- Air-cored inductor for the tank and filter of a 13.56 MHz, 1 kW power stage: 0.73 µH, carrying about 4.5 A rms.
- 1600 a year, four per unit.
- Datum: centre of its place on the board's top face, z 0. The board is 1.6 mm thick.
- It is soldered into two holes at (-14.6, 13.5) and (14.6, -13.5), drilled to suit the conductor, and stands without other support.
- An earthed metal plate lies at z 37.4. Copper tracks run beneath.
- Some cooling air passes over it.

At 13.56 MHz the current stays in the outer 18 µm of the copper, so surface counts, not section. A round wire of 2.5 mm has plenty of it and is stiff enough to stand on its own legs. It is bent on a mandrel and silver plated.

The holes are 27 mm apart across the axis and 29.25 mm along it, and I let the coil fill exactly that: mean radius 13.5 mm and the same length. Wheeler's formula then gives 0.73 µH for 6.5 turns; 5.5 would give 0.52. The pitch is 4.5 mm, with 2 mm of air between turns.

The half turn matters too. It brings the ends out on opposite sides, both heading straight down into the board. With whole turns one end would point upward.

The axis lies 17 mm above the board. That leaves 2.2 mm under the turns and 5.6 mm to the plate above. The legs reach 3 mm below the board's top face, 1.4 mm through it, for solder.

CAD program (CadQuery, mm):

```python
"""RF coil. Wound about x; its legs stand in the board at z = 0."""

import cadquery as cq

COIL_WIRE, COIL_R, COIL_PITCH, COIL_TURNS, COIL_Z, PIN_L = 2.5, 13.5, 4.5, 6.5, 17, 3  # 0.73 uH
TO_REAR = cq.Location(cq.Plane.named("YZ"))

PINS = [(s * COIL_PITCH * COIL_TURNS / 2, -s * COIL_R) for s in (-1, 1)]

length = COIL_PITCH * COIL_TURNS
turns = cq.Wire.makeHelix(COIL_PITCH, length, COIL_R, center=cq.Vector(0, 0, -length / 2))
legs = (
    cq.Workplane("XZ")
    .workplane(offset=-0.2)
    .pushPoints([(y, x) for x, y in PINS])
    .circle((COIL_WIRE - 0.06) / 2)
    .extrude(COIL_Z + PIN_L + 0.2)
)
coil = (
    cq.Workplane(cq.Plane(turns.positionAt(0), normal=turns.tangentAt(0)))
    .circle(COIL_WIRE / 2)
    .sweep(turns, isFrenet=True)
    .union(legs)
)

result = cq.Workplane(obj=coil.solids().val().moved(cq.Location((0, 0, COIL_Z)) * TO_REAR))
```
